A tracked slope mower carries a track drive at each rear corner. This part closes one end of the battery tray and holds that drive. Datum: the tray's front face (y = 0, rearward) and the ground (z = 0).

- Tray end, to be welded on: y 0 to 253, z 255 to 455. The lid's seal lies along the top.
- Frame outrigger, also welded: at y = 0, z 200 to 360.
- Reducer: axis at y 85, z 207; pilot 50 mm across and 4 mm long; four M10 threads on a 64 mm square.
- Track pull: 1714 N at peak, 192 mm outboard of the reducer's seat.
- Guard foot: two M8 screws at y 229.6, z 263.3 and 349.3, driven from outside. Batteries and motor drivers crowd the inside.
- Cables: two 28 mm grommet holes, at y 23, z 365 and 425.
- Ground clearance: nothing below z 130, nor behind y 170 below a line rising from there at 45°.
- 600 a year.

The drive hangs well outboard, so bending decides the thickness. The pull gives 1714 N × 0.192 m = 330 N·m. Taken only by the 259 mm of plate height left beside the cable holes, 9.53 mm S235 sees 84 MPa. Half that thickness would see four times as much, above the steel's 235 MPa yield.

One flat laser-cut plate does every job, with no bends. It reaches down to z 140 to surround the reducer's bolts, and its lower rear corner is cut away to clear the ground on a bank. A 50.4 mm hole centres the reducer's pilot, and four 11 mm holes pass its M10 bolts.

The guard's two holes are tapped M8 in the plate itself, because no one can hold a nut down among the batteries and drivers. The top edge is straight and gives the lid's seal a 9.5 mm wide seat. Left and right cheeks are the same piece, since all holes go straight through.

The part in build123d (millimetres):

```python
"""Rear cheek. The tray's front face, y = 0 in the brief, lies at y = 303 here; z is the same in both."""

from build123d import *

THICK = 9.53
CLEAR = {3: 3.4, 4: 4.5, 5: 5.5, 6: 6.6, 8: 9, 10: 11, 12: 13}
SEAM_Z = 455
TRAY_FRONT = 303
GROMMETS, GROMMET_D = [(326, 425), (326, 365)], 28  # y, z in the rear cheeks
HOOP = 28.575
LEG_DEEP = 50.8
HOOP_REAR = 558
HOOP_LOW = 292
STUB_Z = HOOP_LOW + HOOP / 2
FOOT_BOLT = 43
SPROCKET_Y = 388
SPROCKET_Z = 207
REDUCER_BOLT = 32


def square(half):
    return [(a * half, b * half) for a in (1, -1) for b in (1, -1)]


def outline(points, plane=Plane.XY):
    """A polygon; a third number at a corner rounds it."""
    with BuildSketch() as sketch:
        with BuildLine():
            Polyline(*[p[:2] for p in points], close=True)
        make_face()
        for p in points:
            if len(p) > 2:
                fillet(sketch.vertices().sort_by_distance((*p[:2], 0))[0], p[2])
    face = sketch.face()
    return plane * (face if face.normal_at().Z > 0 else -face)


ALONG_X = Plane.YZ

with BuildPart() as cheek:
    with BuildSketch(ALONG_X):
        add(outline([(TRAY_FRONT, 140), (470, 140, 20), (HOOP_REAR, 235, 10), (HOOP_REAR, SEAM_Z, 3), (TRAY_FRONT, SEAM_Z)]))
        with Locations(*[(SPROCKET_Y + a, SPROCKET_Z + b) for a, b in square(REDUCER_BOLT)]):
            Circle(CLEAR[10] / 2, mode=Mode.SUBTRACT)
        with Locations((SPROCKET_Y, SPROCKET_Z)):  # takes the reducer's pilot
            Circle(50.4 / 2, mode=Mode.SUBTRACT)
        with Locations(*[(HOOP_REAR - LEG_DEEP / 2, STUB_Z + s * FOOT_BOLT) for s in (1, -1)]):
            Circle(8 / 2, mode=Mode.SUBTRACT)
        with Locations(*GROMMETS):
            Circle(GROMMET_D / 2, mode=Mode.SUBTRACT)
    extrude(amount=THICK)

result = cheek.part
```
